Please design the motor pinion for the base axis of a six-axis robot. It drives a gear of 88 teeth, module 2, at 110 mm centre distance, and the reduction between them must be 4:1.

All positions are from the motor's mounting face, along the shaft. The shaft is 24 mm in diameter and ends at 60 mm; its 8 × 7 key lies between 17 and 49 mm. A 30 mm shaft collar ends at 4 mm. The large gear's teeth lie between 63 and 80 mm, beyond the shaft's end. The pinion turns in a 51 mm bore that is open on the gear's side and ends at 83 mm.

The motor gives 8 N m continuously and 22 N m at peak, at up to 5,000 rpm, with frequent reversals in oil. The pinion has to go on by hand, without pressing on the motor's bearings. Our shop can't grind teeth. We build 200 robots a year.

The ratio fixes 22 teeth of module 2, and their 48 mm tip circle clears the 51 mm bore by 1.5 mm all round. The teeth have to work past the end of the shaft, so the pinion is a long sleeve: 19 mm of teeth at the far end and a 36 mm hub behind them, 72 mm in all. The face overlaps the large gear by 1 mm on each side.

About 51 mm of the bore sits on the shaft. It is 24.03 mm wide, slides on over the key and is held by retaining compound. The hub leaves 2.2 mm outside the keyway's corners.

Peak tooth force is 22 / 0.022 = 1,000 N, which is light for this module. Reversals and wear decide the material: 16MnCr5, turned, broached, hobbed and case-hardened, with the bore ground last. The teeth stay as hardened, so they are cut 0.08 mm thin to leave room for distortion.

The model, in build123d:

```python
"""Axis 1 pinion. Z = 0 is its toothed end, 81 mm from the motor's mounting face; Z runs back toward the motor, and the hub ends 9 mm from that face."""

import math
from collections import namedtuple
from build123d import *

Z = Vector(0, 0, 1)
PITCH = {3: 0.5, 4: 0.7, 5: 0.8, 6: 1, 8: 1.25, 10: 1.5, 12: 1.75}
LEAD_IN = 0.5
SLIP = 0.03
Gear = namedtuple("Gear", "module teeth shift start end thinning")
Motor = namedtuple("Motor", "side length flange pilot shaft shaft_length circle screw stator stack")


def polar(r, angle, centre=(0, 0)):
    return centre[0] + r * math.cos(math.radians(angle)), centre[1] + r * math.sin(math.radians(angle))


def oblong(x0, x1, y0, y1, r=0):
    return [(x0, y0, r), (x1, y0, r), (x1, y1, r), (x0, y1, r)]


def steps(start, *lengths):
    """Points (radius, z) of a stepped round: each (diameter, z) runs on from the one before."""
    ends = [start, *(z for _, z in lengths)]
    return [point for (d, z), before in zip(lengths, ends) for point in ((d / 2, before), (d / 2, z))]


def tip(gear):
    return gear.module * (gear.teeth + 2 + 2 * gear.shift)


MOTOR_1 = Motor(112, 286, 12, 95, 24, 60, 130, 8, 96, 140)
COARSE = 0.08
PINION_1 = Gear(2, 22, 0, 0, 19, COARSE)


def corners(points):
    """Each corner (x, y) or (x, y, radius) of a closed outline as (start, middle, end, centre) of its arc."""
    found = []
    for a, b, c in zip(points[-1:] + points[:-1], points, points[1:] + points[:1]):
        at, r = Vector(b[:2]), abs(b[2]) if len(b) > 2 else 0
        if not r:
            found.append((at, at, at, None))
            continue
        u, v = (Vector(a[:2]) - at).normalized(), (Vector(c[:2]) - at).normalized()
        half, inward = math.acos(u.dot(v)) / 2, (u + v).normalized()
        centre = at + inward * (r / math.sin(half))
        found.append((at + u * (r / math.tan(half)), centre - inward * r, at + v * (r / math.tan(half)), centre))
    return found


def outline(points):
    """The face inside an outline of lines and rounded corners."""
    turns, edges = corners(points), []
    for (start, middle, end, centre), following in zip(turns, turns[1:] + turns[:1]):
        if centre is not None:
            edges.append(Edge.make_three_point_arc(start, middle, end))
        edges.append(Edge.make_line(end, following[0]))
    return Face(Wire(edges))


def prism(points, start, end, plane=Plane.XY):
    return Solid.extrude(plane.offset(start) * outline(points), plane.z_dir * (end - start))


def spun(points, place=Location()):
    """The solid of revolution of an outline (radius, z) about the place's z."""
    return Solid.revolve(Plane.XZ * outline(points), 360, Axis.Z).transform_shape(Plane(place).reverse_transform)


def turned(outer, inner=None, edge=LEAD_IN):
    """The closed outline of a turned piece, from its outside and its bore (both with z rising); square outer corners are chamfered."""
    points, found = outer + (inner[::-1] if inner else [(0, outer[-1][1]), (0, outer[0][1])]), []
    for a, b, c in zip(points[-1:] + points[:-1], points, points[1:] + points[:1]):
        u, v = Vector(a[:2]) - Vector(b[:2]), Vector(c[:2]) - Vector(b[:2])
        if b[0] and len(b) == 2 and u.cross(v).Z < 0 and abs(u.dot(v)) < 1e-6 and min(u.length, v.length) > 1.9 * edge:
            found += [(b[0] + edge * w.X, b[1] + edge * w.Y) for w in (u.normalized(), v.normalized())]
        else:
            found.append(b)
    return found


def gear_blank(outer, inner=None):
    return turned(outer, inner, 0.3)


def cutter(cut):
    """The outline (radius, z) of what one machined feature takes away."""
    r, depth, point = cut.d / 2, cut.depth, math.tan(math.radians(20))
    core = r - (cut.pitch or PITCH.get(cut.d, 0)) / 2
    under = depth + 6 * (r - core)
    return {"face": [(0, depth), (r, depth), (r, 0), (0, 0)],
            "seat": [(0, 0), (r + LEAD_IN, 0), (r, -LEAD_IN), (r, -depth), (0, -depth)],
            "blind": [(0, 0), (r, 0), (r, -depth), (0, -depth - 0.6 * r)],
            "pin": [(0, 0), (r, 0), (r, -depth), (r - 0.25, -depth), (0, -depth - 0.6 * (r - 0.25))],
            "sink": [(0, 0), (2.04 * r, 0), (r, -1.04 * r), (r, -depth), (0, -depth)],
            "ream": [(0, 0), (r, 0), (r, -depth), (r - 0.1, -depth), (r - 0.1, -depth - 1), (0, -depth - 1 - r * point)],
            "tap": [(0, 0), (r, 0), (r, -depth), (core, -depth), (core, -under), (0, -under - core * point)],
            }.get(cut.kind, [(0, 0), (r, 0), (r, -depth), (0, -depth)])


def machine(*cuts):
    """Takes machined features out of the part being built."""
    if cuts:
        add([spun(cutter(cut), Plane(spot, z_dir=cut.out).location) for cut in cuts for spot in cut.spots], mode=Mode.SUBTRACT, clean=False)


def take(*solids):
    for solid in solids:
        add(solid, mode=Mode.SUBTRACT, clean=False)


def flank(module, teeth, shift, backlash):
    """The root radius, and (radius, half the tooth's angle) at the foot, middle and tip of an involute flank."""
    pressure, pitch_r = math.radians(20), module * teeth / 2
    base, root, top = pitch_r * math.cos(pressure), pitch_r - module * (1.25 - shift), pitch_r + module * (1 + shift)
    half = (math.pi * module / 2 + 2 * shift * module * math.tan(pressure) - backlash) / (2 * pitch_r) + math.tan(pressure) - pressure
    radii = [max(base, root) + (top - max(base, root)) * share for share in (0, 0.38, 1)]
    return root, [(r, math.degrees(half - math.tan(math.acos(base / r)) + math.acos(base / r))) for r in radii]


def cut_teeth(gear):
    """Gives the blank being built its toothed rim; a tooth lies on +X."""
    root, side = flank(gear.module, gear.teeth, gear.shift, gear.thinning)
    step, foot, edges = 360 / gear.teeth, side[0][1], []
    for k in range(gear.teeth):
        up, down = [polar(r, k * step - a) for r, a in side], [polar(r, k * step + a) for r, a in side[::-1]]
        if root < side[0][0]:
            edges += [Edge.make_line(polar(root, k * step - foot), up[0]), Edge.make_line(down[2], polar(root, k * step + foot))]
        edges += [Edge.make_three_point_arc(*up), Edge.make_line(up[2], down[0]), Edge.make_three_point_arc(*down),
                  Edge.make_line(polar(root, k * step + foot), polar(root, (k + 1) * step - foot))]
    rim = root - 0.1
    take(spun(oblong(rim, tip(gear), gear.start, gear.end)))
    extrude(Pos(0, 0, gear.start) * Face(Wire(edges), [Wire.make_circle(rim)]), gear.end - gear.start, dir=Z, clean=False)


def key_size(shaft):
    """DIN 6885: width, height, depth in the shaft."""
    return (8, 7, 4) if shaft > 22 else (5, 5, 3)


def hub_keyway(bore):
    width, height, sunk = key_size(bore)
    take(prism(oblong(0, bore / 2 + height - sunk + 0.3, -width / 2, width / 2), -100, 200))


LARGE_BORE = MOTOR_1.shaft + SLIP
PINION_1_BLANK = gear_blank(steps(0, (tip(PINION_1), PINION_1.end), (36, 72)), steps(0, (LARGE_BORE, 72)))


def spur_gear(blank, gear, keyed_bore=None, *cuts):
    with BuildPart() as wheel:
        revolve(Plane.XZ * outline(blank), Axis.Z)
        if keyed_bore:
            hub_keyway(keyed_bore)
        machine(*cuts)
        cut_teeth(gear)
    return wheel.part


result = spur_gear(PINION_1_BLANK, PINION_1, 24)
```
